A pool cleaner steers by turning against its hose, and this lid closes the gear turret and takes the hose's 100 N upward pull. Heights are from the gear deck below (z = 0) and places are radius/angle about the turret's axis. In the centre turns a 40 mm spigot, whose collar pulls up from z = 13.7 and whose roof lies at z = 23.3. A 15 mm gear journal rises through at 48/64°, with its pinion from z = 17.6. Pins of 3 mm end at z = 20.8 at 47/129.8°, 47/154.4°, 44/232°, 44/263.7° and 44/289.9°, and 2.3 mm stems that turn end at z = 20.5 at 47/174° and 47/315°. Screws of 3.5 mm come up to z = 12 at 61/15°, 61/92°, 61.6/205° and 61.6/276.8°. Above z = 18.4 a toothed ring turns outside radius 53; soft rings end at z = 11.5, under the lid's 143 mm edge. Inside that edge the deck's own rim, 139 mm across, stands up to z = 16. The gears on the pins at 47/129.8° and 44/263.7° reach z = 12.3, and the others under the plate z = 15.6 at most. Round the pin at 44/232° a coil spring, 7 mm outside and 6 mm inside, stands from z = 4 to the lid's underside at z = 16 and holds its gear down.

The pull enters at the centre and leaves at four screws, about 25 N each, so the lid is a wheel: hub, spokes and posts. It is moulded in ASA.

The hub is a tube bored 40.4 mm for the spigot. Its lower end, at z = 14, takes the collar's thrust. With 0.3 mm there and 0.1 mm under the roof, the spigot has 0.4 mm of end play. The plate is only 2 mm thick; thirteen ribs of 1.4 mm, about 4 mm high, stiffen it and stay inside the toothed ring. Posts of 7.8 mm stand down on the deck and take each screw 12 mm deep, which is about 9 mm of full thread behind its point.

Pins and stems end in blind seats at least 5 mm deep. Seven ends must find their holes at once when the lid goes on, so each seat opens in a funnel, wider for the loose stems. Two seats hang lower and keep their gears from climbing; a third, at 44/232°, centres the spring that holds its gear down.

The gear journal runs in a bearing of 15.3 mm bore, close under the pinion, where the side load is. The hole is 5 mm long, but its 1 mm lead-in and the journal's end at z = 17.6 leave 3.6 mm that bears.

The part in CadQuery (millimetres):

```python
"""Turret lid. The turret's axis is x = y = 0, and the top of the gear deck lies at z = 191 here, so heights are 191 mm more than those from the deck."""

import math
import cadquery as cq

THIN = 2.0
DRAFT = 0.7
PIN_DRAFT = 0.6
PLAY = 0.3  # on the diameter of running fits
PILOT = 2.85
SCREW_BOSS = 7.4
TURRET_D = 143
SPIGOT_D = 40
DECK_Z = 189
SKIRT_Z = 202.5
LID_TOP = 209
TURRET_SCREWS = [(61, 15), (61, 92), (61.6, 205), (61.6, 276.8)]  # radius and angle
MODULE = 0.8
RING_MODULE = 1.0
SHIFT = 0.3
PINION, MEDIUM, LARGE, IDLER, OUTPUT, VALVE, DRIVE, RING = 10, 30, 40, 20, 44, 50, 12, 108  # teeth
LEVEL = 3.1
GEAR_PIN = 3
OUTPUT_ANGLE, TRAIN_R, STACK_R, VALVE_AT = 64, 47, 44, (44, 232)
JOURNAL_D = 15
SEAT_DEPTH = 5  # of pins and stems in the lid
STEM_SQUARE = 2.6


def polar(radius, angle):
    return (radius * math.cos(math.radians(angle)), radius * math.sin(math.radians(angle)))


def heading(a, b):
    return math.degrees(math.atan2(b[1] - a[1], b[0] - a[0]))


def slope(height, draft=DRAFT):
    return abs(height) * math.tan(math.radians(draft))


def post(at, d, z0, z1, draft=DRAFT):
    """A round boss or core pin, d across at z0, narrowing toward z1."""
    height = abs(z1 - z0)
    return cq.Solid.makeCone(d / 2, d / 2 - slope(height, draft), height, cq.Vector(at[0], at[1], z0), cq.Vector(0, 0, z1 - z0))


def pilot(at, z0, z1):
    """The cored hole of a thread-forming screw."""
    return post(at, PILOT, z0, z1, PIN_DRAFT)


def turned(corners):
    """A section of (radius, z) revolved about z."""
    return cq.Workplane("XZ").polyline(corners).close().revolve(360, (0, 0, 0), (0, 1, 0))


def next_on(radius, last, distance):
    """The next gear's centre, anticlockwise round the turret's axis."""
    before = math.hypot(*last)
    return polar(radius, heading((0, 0), last) + math.degrees(math.acos((radius ** 2 + before ** 2 - distance ** 2) / (2 * radius * before))))


def centres(*teeth):
    return MODULE * sum(teeth) / 2


OUTPUT_AT = polar(RING_MODULE * (RING - DRIVE) / 2, OUTPUT_ANGLE)
IDLER_AT = next_on(TRAIN_R, OUTPUT_AT, centres(OUTPUT, IDLER))
THIRD_AT = next_on(TRAIN_R, IDLER_AT, centres(IDLER, PINION) + MODULE * SHIFT)
LARGE_AT = next_on(TRAIN_R, THIRD_AT, centres(MEDIUM, PINION))
MEDIUM_AT = next_on(TRAIN_R, LARGE_AT, centres(LARGE, PINION))
STEER_WHEEL_AT = next_on(TRAIN_R, MEDIUM_AT, centres(MEDIUM, PINION))
VALVE_PIN = polar(*VALVE_AT)
LOW_STACK_AT = next_on(STACK_R, VALVE_PIN, centres(VALVE, PINION))
HIGH_STACK_AT = next_on(STACK_R, LOW_STACK_AT, centres(LARGE, PINION))
TIMER_WHEEL_AT = next_on(TRAIN_R, HIGH_STACK_AT, centres(LARGE, PINION))
TURRET_SCREW_SPOTS = [polar(*spot) for spot in TURRET_SCREWS]
DECK_TOP = DECK_Z + THIN
LID_Z = LID_TOP - THIN
LEVELS = [DECK_TOP + 0.1 + k * LEVEL for k in range(4)]  # undersides of the stepped gears
ROOF_Z = 214.3


def lid_seat(at, d, mouth, funnel):
    """A blind seat in the lid, with a funnel that gathers the end of a pin or stem."""
    end = LID_Z + SEAT_DEPTH
    return turned([
        (0, mouth),
        (d / 2 + funnel, mouth),
        (d / 2 + slope(end - mouth - funnel, PIN_DRAFT), mouth + funnel),
        (d / 2, end),
        (0, end),
    ]).translate((at[0], at[1], 0))


r, journal, rib_top = TURRET_D / 2, SPIGOT_D / 2 + 0.2, ROOF_Z - 0.8
keeper, wheels = LEVELS[3] + LEVEL + 0.1, [STEER_WHEEL_AT, TIMER_WHEEL_AT]
pins = [(LARGE_AT, keeper), (MEDIUM_AT, LID_Z), (VALVE_PIN, LID_Z - 4), (LOW_STACK_AT, keeper), (HIGH_STACK_AT, LID_Z)]
seats = [at for at, mouth in pins] + wheels

lid = turned([
    (journal, LID_Z - 2),
    (journal + 2.2, LID_Z - 2),
    (journal + 2.25, LID_Z),
    (r - 1.85, LID_Z),
    (r - 1.7, SKIRT_Z),
    (r, SKIRT_Z),
    (r - 0.15, LID_TOP),
    (journal + 2.25, LID_TOP),
    (journal + 2.1, ROOF_Z - 0.1),
    (journal + 0.1, ROOF_Z - 0.1),
])
lid = lid.edges("%CIRCLE").edges(cq.selectors.RadiusNthSelector(-2)).fillet(0.5)

# Ribs carry the hose's pull out to the screws, and brace the seats
ribs = [(51, angle) for radius, angle in TURRET_SCREWS] + [(51, 44), (51, 345)] + [(math.hypot(*at), heading((0, 0), at)) for at in seats]
for reach, angle in ribs:
    rib = (
        cq.Workplane("XY", origin=(0, 0, LID_TOP - 0.5))
        .moveTo((journal + 1 + reach) / 2, 0)
        .rect(reach - journal - 1, 1.4)
        .extrude(rib_top - 0.2 - (LID_TOP - 0.5), taper=DRAFT)
    )
    lid = lid.union(rib.rotate((0, 0, 0), (0, 0, 1), angle))

# Bearing of the output gear, whose pinion comes up through it
bore, bearing_end = (JOURNAL_D + PLAY) / 2, LID_Z - 3
lid = lid.union(post(OUTPUT_AT, JOURNAL_D + 4.6, LID_Z, bearing_end))
lid = lid.cut(
    turned([
        (0, bearing_end),
        (bore + 1, bearing_end),
        (bore + 0.03, bearing_end + 1),
        (bore - 0.02, LID_TOP),
        (0, LID_TOP),
    ]).translate((OUTPUT_AT[0], OUTPUT_AT[1], 0))
)

# Upper seats of pins and stems; two that hang down keep their gears in place, and the one at VALVE_PIN centres a spring
for at in seats:
    lid = lid.union(post(at, 6.6, LID_TOP - 0.5, rib_top))
for at, mouth in pins:
    if mouth < LID_Z:
        lid = lid.union(post(at, 5.6, LID_Z, mouth))
for at, mouth in pins:
    lid = lid.cut(lid_seat(at, GEAR_PIN + 0.1, mouth, 0.6))
for at in wheels:
    lid = lid.cut(lid_seat(at, STEM_SQUARE, LID_Z, 1.3))

for at in TURRET_SCREW_SPOTS:
    lid = lid.union(post(at, SCREW_BOSS + 0.4, LID_Z, DECK_TOP))
    lid = lid.cut(pilot(at, DECK_TOP, LID_Z - 0.3))

result = lid
```
